Each jaw of a jug gripper swings on a shaft. An air cylinder turns it through a lever, and two hubs carry the jaw.

Positions are from the shaft's middle:
- insert ball bearings of 30 mm bore, centred at ±304 mm, held by set screws;
- hubs at ±377 mm, 50 mm wide;
- the lever at −205 mm, 45 mm wide.

Hubs and lever have 30 mm bores with 8 mm keyways for keys of 8 × 7 × 45 mm, and one M8 set screw each. The cylinder pushes the lever with 2.5 kN across the shaft, 150 mm from its axis, which makes 375 N m. Half of this goes to each hub; a tie outside the shaft leads the farther hub's share. Each hub also brings 630 N across the shaft. The jaw swings about 13° per grip, among oil drips. Quantity: 400 a year.

The bearings' bore fixes 30 mm, so the question is whether that is strong enough. The cylinder's push lies 99 mm from one bearing and 509 mm from the other: 2.5 kN × 99 × 509 / 608 = 207 N m. With the keyseat cut away, that is at most 91 MPa. The near hub's 188 N m adds 35 MPa in torsion. C45 carries both.

Ground bar already has the diameter and finish that bearings need, so the shaft is only sawn to length, chamfered and milled. At 808 mm it stands 2 mm out of each hub. Both ends are chamfered 1 mm × 45°, because sharp ends would catch in the bores and could cut a hand. The chamfers lie outside the hubs, which keep their full seat. Shoulders would mean turning a long thin bar, and set screws already fix every piece along it.

The three keyseats are 4 mm deep, closed at both ends to hold their keys, and in one line. They are therefore milled in one set-up, and lever and hubs keep their angle to each other. Hard chrome protects the surface from rust and scoring.

CAD program (build123d, mm):

```python
"""Jaw shaft."""

from build123d import *

CROSS_X = 350
JAW_D = 30
JAW_KEY = (8, 7, 45)
HUB = 50
CYLINDER_X = 205
END_CHAMFER = 1  # on both sawn ends


def at_each(shape, points, z=0, way=1, plane=Plane.XY):
    return [plane.location * Pos(x, y, z) * Rot(0 if way > 0 else 180, 0, 0) * shape for x, y in points]


def cut(*groups):
    add([shape for group in groups for shape in (group if isinstance(group, list) else [group])], mode=Mode.SUBTRACT)


HANGER_X = CROSS_X + 2 + HUB / 2
JAW_L, KEY_FLOOR, KEYS = 2 * HANGER_X + HUB + 4, JAW_D / 2 - 4, (-HANGER_X, -CYLINDER_X, HANGER_X)
KEY_SEAT = Plane((KEY_FLOOR, 0, 0), (0, 0, 1), (1, 0, 0))


def make_jaw_key():
    width, high, long = JAW_KEY
    with BuildPart() as key:
        with BuildSketch():
            SlotOverall(long, width)
        extrude(amount=high)
    return key.part


with BuildPart() as shaft:
    Cylinder(JAW_D / 2, JAW_L)
    chamfer(shaft.edges().filter_by(GeomType.CIRCLE), END_CHAMFER)
    cut(at_each(make_jaw_key().solid(), [(z, 0) for z in KEYS], plane=KEY_SEAT))

result = shaft.part
```
